The first reduction in a small servo's gear train needs a light wheel that meshes at 6.5:1 with the motor's 8-tooth brass pinion (module 0.3, shift +0.55), 9.0 mm away and present from z = -0.5 to 1.2 mm. It sits on a pinion of its own, on a seat of 12 teeth of module 0.3 and shift +0.45, thinned by 0.02 mm and turned down to 3.8 mm across, from z = 0 to 1.0. The motor stalls at 12.5 mN m and the wheel runs at up to 2,770 rpm in grease, between a fixed deck at z = -0.3 and another wheel at z = 1.4. Each servo has one, which makes 50,000 a year.

The load is small: 12.5 / 1.2 = 10.4 N at the motor pinion's pitch radius. Over a face of 1.0 mm that is 10.4 / (1.0 x 0.3) = 35 MPa before the tooth-form factor, far from the limit of 7075-T6. The flanks reach theirs: at stall 10.4 / cos 20° = 11.1 N on radii of 0.41 and 2.67 mm presses them with 680 MPa at the pitch point. The pinion is 3.24 mm across its tips, so a single pair of teeth still carries this load nearer the pinion's root, on radii of 0.28 and 2.80 mm, and there it is 680 x √(0.356 / 0.253) = 805 MPa. 7075-T6 begins to yield in such a contact at about 800 MPa, so there is no margin to that at stall. Such yielding starts beneath the surface, held in by sound metal, and under repeated stalls the flank keeps its form up to about 900 MPa. Aluminium will do, and it saves about 0.9 g against steel.

The ratio fixes 52 teeth, and a shift of -0.55 matches the pinion on 9.0 mm centres. The wheel is a plain disc, as thick as its seat is long. It keeps 0.3 mm from the deck and 0.4 mm from the wheel above.

Its hole is broached to the form of the seat's turned-down teeth and is 0.015 mm tight. The teeth carry the 81 N mm, so the thin disc doesn't rely on friction. It is turned from bar, broached, then hobbed on that hole so that the teeth run true to it.

The part in CadQuery (millimetres):

```python
"""First wheel."""

import math
import cadquery as cq

first_wheel = (0.3, 52, -0.55, 0.03)
first_pinion = (0.3, 12, 0.45, 0.02)
pressure_angle = 20
first_t = 1.0
small_stub_d = 3.8
press = 0.015


def pitch_r(gear):
    return gear[0] * gear[1] / 2


def tip_r(gear):
    return pitch_r(gear) + gear[0] * (1 + gear[2])


def polar(r, angle):
    return r * math.cos(angle), r * math.sin(angle)


def gear_plan(gear, cut_to=None):
    """Involute teeth with rounded roots, one tooth on +x; cut_to is a diameter that they are turned down to."""
    module, teeth, shift, backlash = gear
    pitch, pressure = pitch_r(gear), math.radians(pressure_angle)
    base, root, tip = pitch * math.cos(pressure), pitch - module * (1.25 - shift), cut_to / 2 if cut_to else tip_r(gear)
    involute = lambda a: math.tan(a) - a
    at_base = (module * (math.pi / 2 + 2 * shift * math.tan(pressure)) - backlash) / (2 * pitch) + involute(pressure)
    half = lambda r: at_base - involute(math.acos(min(base / r, 1)))
    foot, step = root + 0.2 * module, 2 * math.pi / teeth
    radii = [foot + (tip - foot) * k / 4 for k in range(5)]
    plan = cq.Workplane("XY").moveTo(*polar(foot, -half(foot)))
    for middle in (k * step for k in range(teeth)):
        plan = (
            plan.spline([polar(r, middle - half(r)) for r in radii[1:]], includeCurrent=True)
            .threePointArc(polar(tip, middle), polar(tip, middle + half(tip)))
            .spline([polar(r, middle + half(r)) for r in reversed(radii[:-1])], includeCurrent=True)
            .threePointArc(polar(root, middle + step / 2), polar(foot, middle + step - half(foot)))
        )
    return plan.close()


wheel = gear_plan(first_wheel).extrude(first_t)
wheel = wheel.cut(gear_plan(first_pinion, cut_to=small_stub_d - press).extrude(first_t))

result = wheel
```
